This is the forearm's bone. Datum is the wrist centre, z up the forearm.

At z = 116 a drive's output faces down: 10 mm pilot, four M2.5 on a 15 mm circle, 2 mm dowel at x = 7.5. It turns the frame with 3 N m, and 7 at its peak. At the wrist, a 14 mm cube swings 40 degrees each way on 4 mm pins along y, in bushes 5.5 mm outside and 3 long. Two actuators push the hand with 300 N each. Their upper ball studs, M5, have balls at x = 15, y = ±12.5, z = 102 and need a seat 5.5 mm inside the ball centres.

Two 4 mm stop pins stand upright at x = ±10.5, y = 18.5, and meet screw heads on the drive. Cover screws, 2.9 mm, cross along x at z = 48 and 84. The covers leave 19 mm each side of the axis at z = 16, and 38 at the top. 200 a year.

The actuators fill the +x side, so one web runs down the other, from x = −16 to −10 and 28 mm wide. A 6 mm round foot takes the drive, with two small ears for the stop pins. Under it a lug 14 mm wide seats both studs. At the bottom the web splits into two ears 14.2 mm apart, with bores for the bushes, which sit flush with the inner faces.

The weakest section is where the split begins: two strips 6.9 mm wide and 6 thick. 600 N at the pins acts 13 mm from their middle, which gives 7,800 / 82.8 = 94 MPa of bending and 7 of tension. The drive's twist comes on top: 7 N m across bushes 17.2 mm between middles pushes the ears 407 N in opposite ways, 21 mm below the start of the split, which gives 8,547 / 41.4 = 206 MPa more in each strip. That makes about 310 in all. 6061-T6 yields at about 275, so I use 7075-T6, which yields at about 500. Even in that, web and ears 22 mm wide would be too weak: their strips would be 3.9 mm wide and carry 545 MPa. The twist is still to be tested.

It is milled in one piece, so foot, studs and pin bores keep their places without joints, then black anodised.

The part in CadQuery (millimetres):

```python
"""Wrist frame."""

import math
import cadquery as cq


def polar(r, angle):
    return r * math.cos(math.radians(angle)), r * math.sin(math.radians(angle))


def circle_of(d, count, start=0):
    return [polar(d / 2, start + 360 * k / count) for k in range(count)]


def belt(circles, plane):
    """A closed wire as a belt would lie anticlockwise round circles (u, v, r); a negative r is a hollow."""
    runs = []
    for a, b in zip(circles, [*circles[1:], circles[0]]):
        way = math.atan2(b[1] - a[1], b[0] - a[0]) - math.asin((b[2] - a[2]) / math.dist(a[:2], b[:2]))
        runs.append((way, *((c[0] + c[2] * math.sin(way), c[1] - c[2] * math.cos(way)) for c in (a, b))))
    wire = cq.Workplane(plane).moveTo(*runs[-1][2])
    for c, before, after in zip(circles, [runs[-1], *runs], runs):
        if c[2]:
            middle = before[0] + ((after[0] - before[0]) % math.tau - math.tau * (c[2] < 0)) / 2
            wire = wire.threePointArc((c[0] + c[2] * math.sin(middle), c[1] - c[2] * math.cos(middle)), after[1])
        wire = wire.lineTo(*after[2])
    return wire.close()


LEAD_IN = 0.5
PRESS = 0.02
FRAME_DOWEL = (4, 16)
DOWEL_TIGHT = FRAME_DOWEL[0] - PRESS

# the module's output and its M2.5 screws
BOLT_D, COUNT = 42.5, 4
PILOT_D, OUT_D, DOWEL = 10, 15, 2
SCREW_CLEAR, SCREW_CAP_D = 2.9, 4.5

FOREARM_TURN = 90
OVERRUN = 4
STOP_PIN = (FRAME_DOWEL[0], 12)
STOP_EAR_R = 4.25


def stop_pins(turn):
    """Their places on the foot, to both sides of +y."""
    touch = 2 * math.degrees(math.asin((STOP_PIN[0] + SCREW_CAP_D) / 2 / BOLT_D))
    x, y = polar(BOLT_D / 2, turn + OVERRUN + touch - 180 / COUNT)
    return [(-x, y), (x, y)]


FRAME_TOP, FRAME_FOOT, WEB_X = 116, 6, (-16, -10)
EAR_IN = 7.1
EAR_OUT = 14  # half the web's width too; the drive's twist needs the strips beside the split this wide
WRIST_BUSH = (5.5, 3)
ROD_X = 15
ROD_LENGTH = 102
LUG_HALF = 7
LUG_R = 5
STUD_M = 5
SHELL_SCREWS_Z = (48, 84)

foot, rim = FRAME_TOP - FRAME_FOOT, (0, 0, 23.5)
pins = stop_pins(FOREARM_TURN)
ears = [(x, y, STOP_EAR_R) for x, y in pins]

# web, split at the wrist into two ears
web = belt(
    [(0, 0, 5), (WEB_X[1] + 8, 21, -8), (WEB_X[1], foot, 0), (WEB_X[0], foot, 0), (WEB_X[0], 14, 0)], "XZ"
).extrude(EAR_OUT, both=True)
split = cq.Workplane("XY", origin=(0, 0, -10)).box(40, 2 * EAR_IN, 31, centered=(True, True, False))

# foot with ears for the stop pins, and the rod's lug
plate = belt([rim, ears[0], rim, ears[1]], "XY").extrude(FRAME_FOOT).translate((0, 0, foot))
lug_z = ROD_LENGTH - LUG_R
lug = cq.Workplane("XY", origin=(ROD_X, 0, lug_z)).box(
    2 * LUG_R, 2 * LUG_HALF, foot - lug_z, centered=(True, True, False)
)

body = web.cut(split).union(plate).union(lug)
body = (
    body.edges("|Y")
    .edges(cq.selectors.BoxSelector((-30, -30, foot - 0.1), (30, 30, foot + 0.1)))
    .fillet(2)
)

# holes in the foot: stop pins, pilot with a lead-in, dowel and bolt circle
top = cq.Workplane("XY", origin=(0, 0, FRAME_TOP))
stop_holes = top.pushPoints(pins).circle(DOWEL_TIGHT / 2).extrude(-FRAME_FOOT)
pilot = (
    cq.Workplane("XZ", origin=(0, 0, FRAME_TOP))
    .polyline([
        (0, 0),
        (PILOT_D / 2 + LEAD_IN, 0),
        (PILOT_D / 2, -LEAD_IN),
        (PILOT_D / 2, -FRAME_FOOT),
        (0, -FRAME_FOOT),
    ])
    .close()
    .revolve(360, (0, 0, 0), (0, 1, 0))
)
dowel = top.center(OUT_D / 2, 0).circle((DOWEL + 0.05) / 2).extrude(-FRAME_FOOT)
out_bolts = (
    cq.Workplane("XY", origin=(0, 0, FRAME_TOP))
    .pushPoints(circle_of(OUT_D, COUNT, 180 / COUNT))
    .circle(SCREW_CLEAR / 2)
    .extrude(-FRAME_FOOT)
)

# cross holes: wrist bushes, the rod's stud and the shell's screws
bush = cq.Workplane("XZ").circle(WRIST_BUSH[0] / 2).extrude(20, both=True)
stud = cq.Workplane("XZ", origin=(ROD_X, 0, ROD_LENGTH)).circle(STUD_M / 2).extrude(20, both=True)
shell_screws = (
    cq.Workplane("YZ", origin=(WEB_X[0], 0, 0))
    .pushPoints([(0, z) for z in SHELL_SCREWS_Z])
    .circle(3.2 / 2)
    .extrude(6)
)

result = (
    body.cut(stop_holes)
    .cut(pilot)
    .cut(dowel)
    .cut(out_bolts)
    .cut(bush)
    .cut(stud)
    .cut(shell_screws)
)
```
